A servo's blue metal cover has a shallow recess for a coloured marking panel. The recess is a parallelogram 9.8 mm wide and 13 mm long, its long sides leaning 20 degrees clockwise from the length as seen from above, with corners of 0.8 mm radius and a depth of 0.2 mm. The panel must stay on when greasy fingers and dust rub over it, it carries no text, and it is placed by hand on 1,500 covers a year.

Nothing loads this panel except rubbing, so a self-adhesive polyester film is enough. It resists grease and is die-cut in one stroke, slant and corners included.

The film is 0.15 mm thick. In a recess 0.2 deep its face lies 0.05 below the metal, so a finger passes over the edge and doesn't lift it.

The outline is the recess drawn in by 0.2 mm: 9.4 mm wide and 12.6 long, with the same 20 degree slant. That gap lets a person drop it in without an edge riding up the wall. The corners shrink with it, to 0.6 mm, so the gap looks even all round.

The part in FreeCAD (millimetres):

```python
"""Label, its adhesive face on z = 0 and its coloured face up."""

import math
import FreeCAD as App
import Part
from FreeCAD import Vector

SLANT = 20
LABEL_W = 9.8
LABEL_L = 13
LABEL_R = 0.8
LABEL_T, LABEL_MARGIN = 0.15, 0.2

x, y = LABEL_W / 2 - LABEL_MARGIN, LABEL_L / 2 - LABEL_MARGIN
lean = y * math.tan(math.radians(SLANT))
outline = Part.makePolygon([
    Vector(-x - lean, -y, 0),
    Vector(x - lean, -y, 0),
    Vector(x + lean, y, 0),
    Vector(-x + lean, y, 0),
    Vector(-x - lean, -y, 0),
])

label = Part.Face(outline).extrude(Vector(0, 0, LABEL_T))
corners = [e for e in label.Edges if e.BoundBox.ZLength > LABEL_T / 2]
label = label.makeFillet(LABEL_R - LABEL_MARGIN, corners)

result = label
Part.show(result)
```
